A fan draws coolant mist out of a saw's cutting room. The air passes slots in the room's rear wall and leaves through the roof behind it. This part joins the two.
- Datums are the wall's rear face, the roof's underside and the machine's middle plane.
- Five slots, each 28 mm wide and 54 mm high, stand side by side at a pitch of 36 mm about the middle plane. Their centres lie 93 mm below the roof.
- The roof's opening is 86 mm in diameter, on the middle plane and 82 mm behind the wall.
- The fan moves 400 m³/h.
- There is 250 mm of room behind the wall. A moving slide rises to 144 mm below the roof.
- The mist is water with 5% concentrate.
- Our press brake can't close a deep channel.
- 60 a year.

Wall and roof already close two sides, so the box needs only a floor, a back and two cheeks. I cut them as one blank of 2 mm 304 and bend up three flanges. Its open front is welded to the wall, and its upper edges meet the roof.

It is 200 mm wide. The slots span 4 x 36 + 28 = 172 mm, which leaves 12 mm free inside each cheek. The height of 122 mm puts the floor level with the slots' lower edges and keeps the box 22 mm above the slide's highest point. At 150 mm deep, it reaches 23 mm past the roof's opening.

If the floor lay 6 mm lower, about 0.17 L of coolant would stand in the box. At this height, what settles runs back through the slots, at the latest when the fan stops and no air blows in against it. The floor is welded to the wall from below, so that no bead dams the slots.

Inside, the air rises through 148 x 196 mm at 3.8 m/s, so the box hardly throttles the fan.

The cheeks are lower than the floor between them is wide, so the brake can reach in. At the two rear corners the flanges stop short of each other, and weld fills the slits of about 3 mm.

CAD program (CadQuery, mm):

```python
"""Mist box, drawn upside down: the floor's outer face is z = 0, and the roof's underside z = -122.
The wall's rear face is x = 75, and the middle plane y = 0."""

import math
import cadquery as cq

SHEET = 2  # thickness; bends have this inside radius

w, h, deep = 150, 200, 122  # so deep that the floor is level with the slots' lower edges and drains
bend = 2 * SHEET  # outside radius
x0, x1 = -w / 2 + bend, w / 2

# Floor with its outer face on z = 0 and both cheeks folded to -z
outside = (
    cq.Workplane("XY", origin=(x0, 0, -deep))
    .box(x1 - x0, h, deep, centered=(False, True, False))
    .edges("|X and >Z")
    .fillet(bend)
)
inside = (
    cq.Workplane("XY", origin=(x0, 0, -deep))
    .box(x1 - x0, h - 2 * SHEET, deep - SHEET, centered=(False, True, False))
    .edges("|X and >Z")
    .fillet(SHEET)
)
panel = outside.cut(inside)

# Back, between the bends of the cheeks
c = math.sqrt(0.5)
flange = (
    cq.Workplane("XZ")
    .moveTo(x0, 0)
    .threePointArc((x0 - bend * c, -bend + bend * c), (-w / 2, -bend))
    .lineTo(-w / 2, -deep)
    .lineTo(-w / 2 + SHEET, -deep)
    .lineTo(-w / 2 + SHEET, -bend)
    .threePointArc((x0 - SHEET * c, -bend + SHEET * c), (x0, -SHEET))
    .close()
    .extrude(h / 2 - bend, both=True)
)

result = panel.union(flange)
```
